This plate closes the top of a folding quadcopter's body and carries its flight controller. Datum: body centre, X forward, Y sideways.

- Four 12.7 mm square arms lie beneath it, each with 8 mm of tube behind its pivot. Each turns on an M3 screw at (±20, ±20), from 45° to X until parallel to Y. A second M3 screw, 32 mm out along the arm, travels with it and must stop at both ends.
- A 12.7 mm cross tube lies beneath along Y, with M3 screws at Y ±64.5.
- Leg brackets stop against its edge at Y ±70.5, 6 to 8 mm from the centreline.
- M3 deck posts stand at (±56, ±20).
- Camera dampers need 5 mm holes at (±66.5, ±22) and (±66.5, ±35.5).
- Wires must pass without meeting a moving arm.
- Loads: 8 N thrust, 197 mm from each pivot; 49 N shared by the posts.
- It must not conduct.
- Keep clear of 254 mm rotors centred at (±159, ±159).
- 100 a year.

This plate carries bare boards, so it is FR4 without copper, 1.6 mm thick, drilled and routed from sheet. Thrust on an arm is held between its two screws: 8 × 165 / 32 = 41 N at the pivot.

Four arc slots, 3.2 mm wide on a 32 mm radius, guide the travelling screws, and their ends, 45° apart, are the stops. The outline is a 75.5 mm radius at the corners, which leaves about 15 mm of plate beyond each lock screw with the arms open, and stays clear of the rotors. Tabs run out to Y ±70.5 to meet the leg brackets, and ears at each end carry the damper holes.

Wires use the windows at X ±46.5, 35 mm across, which the arms never cross. There are no wire holes nearer the middle: at (±20, ±35) a folding arm would sweep right across a 9 mm hole and shear a wire, and at (0, ±31) the cross tube would shut it. Two 25 mm slots for cable ties lie across the cross tube and reach about 6 mm past it on either side. The tails of the open arms come within 3.5 mm of the tube, so the ties are 2.5 mm wide and lie against it. Inside corners are 1.2 mm for a 2 mm cutter.

The part in build123d (millimetres):

```python
"""Upper plate."""

from math import sqrt
from build123d import *

SHEET = 1.6  # natural FR4 glass-epoxy, without copper
INSIDE_R = 1.2  # inside corners of routed plates, for a 2 mm cutter
M3_HOLE = 3.2  # ISO 273 close fit; also the width of the slots that M3 screws ride in
STRAP_SLOT = 2.0
ARM_PIVOT = 20.0  # from the middle, in X and in Y
ARM_LOCK = 32.0  # pivot to lock screw
ARM_OPEN = 45.0  # from X
ARM_FOLD = 45.0
PLATE_R = 75.5
PLATE_END = 69.5
PLATE_SIDE = 60.5
PLATE_HORN = 42.5  # X at which the round corner ends
PLATE_HORN_FOOT = 38.5
EAR_END = 73.0
EAR_INNER = 16.5
EAR_OUTER = 42.5
EAR_CHAMFER = EAR_END - PLATE_END
EAR_HOLE_X = 66.5
EAR_HOLE_Y = (22.0, 35.5)
DAMPER_HOLE = 5.0
TAB_END = 70.5
TAB_ROOT = 35.0
TAB_TIP = 27.0
TAB_SCREW = 64.5
TAB_SPARE = 10.0
SIDE_SPARE = 40.0
END_ROW = 62.5
END_SLOT = 5.5
END_SLOT_Y = 12.5
WINDOW_X = 46.5
WINDOW_BAR = (9.0, 35.0)
WINDOW_D = 19.0
TONGUE_X = 31.5
TONGUE_D = 9.0
BOARD_STRAP_Y = 20.0
BOARD_STRAP_LENGTH = 25.0
POST_X = 56.0
POST_Y = 20.0
CORNERS = [(1, -1), (1, 1), (-1, 1), (-1, -1)]  # the signs of X and Y for arms 1 to 4
SIDES = [-1, 1]  # the sign of Y for legs 1 and 2


def four(x, y):
    """A point and its mirror images in both axes."""
    return [(sx * x, sy * y) for sx, sy in CORNERS]


def round_inside_corners(sketch):
    """The corners that a router's cutter cannot reach into."""
    face = sketch.face()
    corners = []
    for wire in face.wires():
        edges = wire.order_edges()
        for before, after in zip(edges[-1:] + edges[:-1], edges):
            turn = (after % 0) - (before % 1)
            if turn.length > 0.02 and not face.is_inside(after @ 0 + turn.normalized() * 0.1):
                corners.append(sketch.vertices().sort_by_distance(after @ 0)[0])
    return corners


def centre_plate_sketch():
    """Outline, arc slots, end windows and holes."""
    ear_root = (sqrt(PLATE_R**2 - EAR_OUTER**2), EAR_OUTER)
    horn = (PLATE_HORN, sqrt(PLATE_R**2 - PLATE_HORN**2))
    with BuildSketch() as plate:
        with BuildLine():
            Polyline((0, 0), (PLATE_END, 0), (PLATE_END, EAR_INNER), (EAR_END, EAR_INNER + EAR_CHAMFER),
                     (EAR_END, EAR_OUTER - EAR_CHAMFER), (PLATE_END, EAR_OUTER), ear_root)
            RadiusArc(ear_root, horn, -PLATE_R)
            Polyline(horn, (PLATE_HORN_FOOT, PLATE_SIDE), (TAB_ROOT / 2, PLATE_SIDE), (TAB_TIP / 2, TAB_END), (0, TAB_END), (0, 0))
        make_face()
        with BuildLine(mode=Mode.PRIVATE):
            swing = CenterArc((ARM_PIVOT, ARM_PIVOT), ARM_LOCK, ARM_OPEN, ARM_FOLD)
        SlotArc(swing, M3_HOLE, mode=Mode.SUBTRACT)
        with Locations((END_ROW, END_SLOT_Y)):
            SlotOverall(END_SLOT, M3_HOLE, mode=Mode.SUBTRACT)
        mirror(about=Plane.XZ)
        with Locations((WINDOW_X, 0)):
            Rectangle(*WINDOW_BAR, mode=Mode.SUBTRACT)
            Circle(WINDOW_D / 2, mode=Mode.SUBTRACT)
        mirror(about=Plane.YZ)
        with Locations(*four(ARM_PIVOT, ARM_PIVOT), *four(TAB_SPARE, TAB_SCREW), *[(0, s * y) for s in SIDES for y in (TAB_SCREW, SIDE_SPARE)]):
            Circle(M3_HOLE / 2, mode=Mode.SUBTRACT)
    return plate.sketch


lean = (WINDOW_D - TONGUE_D) / 2 / (WINDOW_X - TONGUE_X)  # sine of the tongue's half angle
flank = [(x - lean * d / 2, sqrt(1 - lean**2) * d / 2) for x, d in ((WINDOW_X, WINDOW_D), (TONGUE_X, TONGUE_D))]
with BuildPart() as plate:
    with BuildSketch() as outline:
        add(centre_plate_sketch())
        with PolarLocations(0, 2):
            Polygon(*flank, *[(x, -y) for x, y in flank[::-1]], align=None, mode=Mode.SUBTRACT)
        with PolarLocations(TONGUE_X, 2):
            Circle(TONGUE_D / 2, mode=Mode.SUBTRACT)
        fillet(round_inside_corners(outline), INSIDE_R)
        with GridLocations(0, 2 * BOARD_STRAP_Y, 1, 2):
            SlotOverall(BOARD_STRAP_LENGTH, STRAP_SLOT, mode=Mode.SUBTRACT)
    extrude(amount=SHEET)
    with Locations(*four(POST_X, POST_Y), (END_ROW, 0), (-END_ROW, 0)):
        Hole(M3_HOLE / 2)
    with Locations(*[p for y in EAR_HOLE_Y for p in four(EAR_HOLE_X, y)]):
        Hole(DAMPER_HOLE / 2)

result = plate.part
```
